Design the middle section of a servo motor's frame, which holds the steel stator core and passes its heat to the air. Measure from the front joint face; the rear joint face is at 66 mm. The core is 91.09 mm across and 65 long, from -3 to 62, and goes in from the rear. A 1.5 mm pin at radius 45.25, at 180 degrees, sets its angle. Both neighbours have 95 mm recesses, 5.2 deep, each with a 1.5 mm O-ring at the bottom. They share an outline 100 mm across the flats, with corners recessed beyond 32.5 mm from both centre lines, an 8 mm root radius and 3 mm edge radii. Four M5 bolts pass at (44, 26.5) and its quarter turns. The core reacts 20.5 N m, and the section reaches 105 °C in oily air. We need 6,000 a year.

The outline, bolt holes and pin groove are the same all along, so I extrude them in 6063 and saw to length. That avoids the draft of a casting round a long bore. The holes are 5.8 mm, wide enough for extruded positions; the section has eight, one in each lobe.

The 91 mm seat is bored from the rear and stops at a 1 mm lip, which places the core. The 0.09 mm shrink fit centres it, but heating to 105 °C takes up about 0.085 mm of that. Two lanes, 10 mm wide and 0.08 deep, therefore hold epoxy. At 20.5 N m it carries 450 N round the bore, about 0.1 MPa.

The core swells the shell, so the 94.96 mm spigots and the joint faces are turned with the core in place. The spigots are 4 mm long and leave 1.2 mm for each O-ring. The pin's groove ends at radius 46.05, inside the line where the O-ring seals. The outside is painted.

The part in build123d (millimetres):

```python
"""Stator shell. The core swells it, so the spigots and joint faces are turned to size with the core in.

The solid has z = 0 on its front joint face. SHELL_Z, HOUSING_Z, CORE_Z and BOND_LANES are places from the motor's flange face, 33 mm in front of that.
"""

import math
from build123d import *

FRAME = 100
LOBE = 32.5  # half of each flat side; the corners beyond it are recessed for the flange bolts
ROOT_R = 8
EDGE_R = 3
SHELL_Z = 33
HOUSING_Z = 99
LEAD_IN = 0.5
SPIGOT_D = 95  # the sections centre on each other
SPIGOT_L = 4
SPIGOT_PLAY = 0.04
BOLT_X, BOLT_Y = 44, 26.5  # one hole in each of the eight lobes
SHELL_HOLE = 5.8  # ISO 273 coarse, since the shell's holes are extruded
CORE_Z = 30
STATOR_OD = 91
BOND_LANES, BOND_W, BOND_DEPTH, BOND_RAMP = (40, 75), 10, 0.08, 1  # two lanes in the shell's bore carry the epoxy: their front edges, and sizes
CORE_PIN_D = 1.5
CORE_PIN_SEAT = 1.6
CORE_PIN_ANGLE = 180
CORE_PIN_R = 45.25  # its groove runs through both spigots, and stays inside the O-rings' seats
SHELL_BORE = 89
TIE_BOLTS = [(BOLT_X, BOLT_Y), (-BOLT_Y, BOLT_X), (-BOLT_X, -BOLT_Y), (BOLT_Y, -BOLT_X)]
COVER_SCREWS = [(x, -y) for x, y in TIE_BOLTS]


def section(points):
    """The half section of a round piece, from corners (r, z) or (r, z, radius)."""
    with BuildSketch(Plane.XZ, mode=Mode.PRIVATE) as half:
        with BuildLine():
            Polyline(*[p[:2] for p in points], close=True)
        make_face()
        for r, z, radius in (p for p in points if len(p) == 3):
            fillet(half.vertices().sort_by_distance((r, z, 0))[0], radius)
    return half.sketch


def body_outline(inset=0.0):
    """The square with recessed corners that all five sections share."""
    with BuildSketch(mode=Mode.PRIVATE) as outline:
        Rectangle(FRAME - 2 * inset, 2 * (LOBE - inset))
        Rectangle(2 * (LOBE - inset), FRAME - 2 * inset)
        fillet([v for v in outline.vertices() if abs(abs(v.X) - abs(v.Y)) < 0.01], ROOT_R + inset)
        fillet([v for v in outline.vertices() if max(abs(v.X), abs(v.Y)) > FRAME / 2 - inset - 0.01], EDGE_R - inset)
    return outline.sketch


def spigot(z, way):
    """The turned spigot that stands out of a face at z (way = 1 or -1), from its end to its root."""
    r, end = (SPIGOT_D - SPIGOT_PLAY) / 2, z + way * SPIGOT_L
    return [(r - 0.3, end), (r, end - way * 0.3), (r, z)]


def bore(d, z0, z1):
    """A turned seat from its mouth at z0 to its shoulder at z1, with a lead-in."""
    return [(d / 2 + LEAD_IN, z0), (d / 2, z0 + math.copysign(LEAD_IN, z1 - z0)), (d / 2, z1)]


REACH = FRAME * 0.75  # beyond the outline's corners
SHELL_L = HOUSING_Z - SHELL_Z
CORE_BORE = bore(STATOR_OD, SHELL_L + SPIGOT_L, CORE_Z - SHELL_Z)


def bond_lane(z):
    """A shallow lane in the core's seat, from its rear edge to its front edge."""
    r, front = STATOR_OD / 2, z - SHELL_Z
    return [(r, front + BOND_W), (r + BOND_DEPTH, front + BOND_W - BOND_RAMP), (r + BOND_DEPTH, front + BOND_RAMP), (r, front)]


BONDED_BORE = [*CORE_BORE[:-1], *[corner for z in BOND_LANES[::-1] for corner in bond_lane(z)], CORE_BORE[-1]]


def shell_profile():
    """The extruded section."""
    with BuildSketch(mode=Mode.PRIVATE) as profile:
        add(body_outline())
        Circle(SHELL_BORE / 2, mode=Mode.SUBTRACT)
        with Locations(*TIE_BOLTS, *COVER_SCREWS):
            Circle(SHELL_HOLE / 2, mode=Mode.SUBTRACT)
        with PolarLocations(CORE_PIN_R - CORE_PIN_D, 1, CORE_PIN_ANGLE):
            SlotCenterToCenter(2 * CORE_PIN_D, CORE_PIN_SEAT, mode=Mode.SUBTRACT)
    return profile.sketch


with BuildPart() as shell:
    extrude(Pos(0, 0, -SPIGOT_L) * shell_profile(), amount=SHELL_L + 2 * SPIGOT_L)
    for z, way in ((0, -1), (SHELL_L, 1)):
        revolve(section([*spigot(z, way), (REACH, z), (REACH, z + way * SPIGOT_L)]), Axis.Z, mode=Mode.SUBTRACT)
    revolve(section([(0, BONDED_BORE[0][1]), *BONDED_BORE, (0, BONDED_BORE[-1][1])]), Axis.Z, mode=Mode.SUBTRACT)

result = shell.part
```
